Before a pickup's laser is bonded in place it is shifted and turned to aim its three beams, and this part carries it together with the grating that splits them. The laser is a can with a flange 5.6 mm across and 1.2 mm thick, notched 1 mm wide and 0.4 mm deep, and a cap 3.55 mm across and 2.3 mm long; its leads leave at the back. The grating is a glass plate, 4 × 4 × 0.5 mm, square to the notch and just ahead of the cap. The part sits between two walls 8 mm apart, with a roof and a heat plate each 4 mm from the beam's axis and 4.7 mm of length, and needs to shift 0.3 mm each way while turned by up to 5°. It must pass 85 mW to the plate through adhesive, in air at 60 °C. 1,000,000 a year.

Heat and alignment pull the same way here, toward one solid metal block. Zinc conducts well and die-casts to fine detail, so the keyed seat and the grating's lugs come out of the die without machining.

The block is 6.8 mm square, which leaves 0.6 mm on every side for aiming. With corners rounded to 1.2 mm, 0.4 mm remains when it is turned 5°. Its flat underside offers a broad face to the adhesive on the heat plate.

From the back, a counterbore 5.63 mm wide and 1.2 mm deep takes the flange flush. A key in it fits the notch and fixes the laser's angle. Ahead of it the bore narrows from 4.05 to 3.75 mm round the cap and ends 0.2 mm beyond it. Four lugs, 0.7 mm high, locate the grating's sides with 0.05 mm for glue, so laser and grating turn as one.

The die parts at the back face. The outside has 1.5° of draft and the lugs 3°. Black passivation cuts stray light.

The part in OpenSCAD (millimetres):

```openscad
// Laser holder.

$fn = 96;

GLUE = 0.05;
GRATING = [4, 4, 0.5];
LASER_HOLDER = [6.8, 3.7];
GRATING_LUG = [0.7, 2, 0.7];
CAN_D = 5.6;
CAN_T = 1.2;
CAN_NOTCH = [1, 0.4];
CAP_D = 3.55;

eps = 0.01;

// The seat of the can's flange, with a key for its notch, and the room for its cap.
module laser_bore() {
    key_y = CAN_D / 2 - CAN_NOTCH[1] + 0.1;
    key_w = CAN_NOTCH[0] - GLUE;

    difference() {
        translate([0, 0, -eps])
            cylinder(d = CAN_D + 0.03, h = CAN_T + eps);
        translate([-key_w / 2, key_y, -2 * eps])
            cube([key_w, CAN_D - key_y, CAN_T + 3 * eps]);
    }

    rotate_extrude()
        polygon([
            [0, CAN_T - eps],
            [CAP_D / 2 + 0.25, CAN_T - eps],
            [CAP_D / 2 + 0.25, CAN_T],
            [CAP_D / 2 + 0.1, LASER_HOLDER[1]],
            [CAP_D / 2 + 0.1, LASER_HOLDER[1] + eps],
            [0, LASER_HOLDER[1] + eps]
        ]);
}

// A lug with drafted sides, its root sunk by eps.
module grating_lug() {
    base = [GRATING_LUG[0], GRATING_LUG[1]];
    inset = GRATING_LUG[2] * tan(3);

    hull() {
        translate([0, 0, -eps])
            linear_extrude(eps)
                square(base, center = true);
        linear_extrude(GRATING_LUG[2],
                       scale = [1 - 2 * inset / base[0], 1 - 2 * inset / base[1]])
            square(base, center = true);
    }
}

// Keys the laser to the grating and carries its heat off. It is shifted and turned to aim the three beams, then bonded.
module laser_holder() {
    size = LASER_HOLDER[0];
    length = LASER_HOLDER[1];
    seat = GRATING[0] / 2 + GLUE;
    corner_r = 1.2;
    corner = size / 2 - corner_r;

    difference() {
        union() {
            hull()
                for (x = [-corner, corner], y = [-corner, corner])
                    translate([x, y, 0])
                        cylinder(r1 = corner_r, r2 = corner_r - length * tan(1.5), h = length);

            for (a = [0 : 90 : 270])
                rotate([0, 0, a])
                    translate([seat + GRATING_LUG[0] / 2, 0, length])
                        grating_lug();
        }
        laser_bore();
    }
}

laser_holder();
```
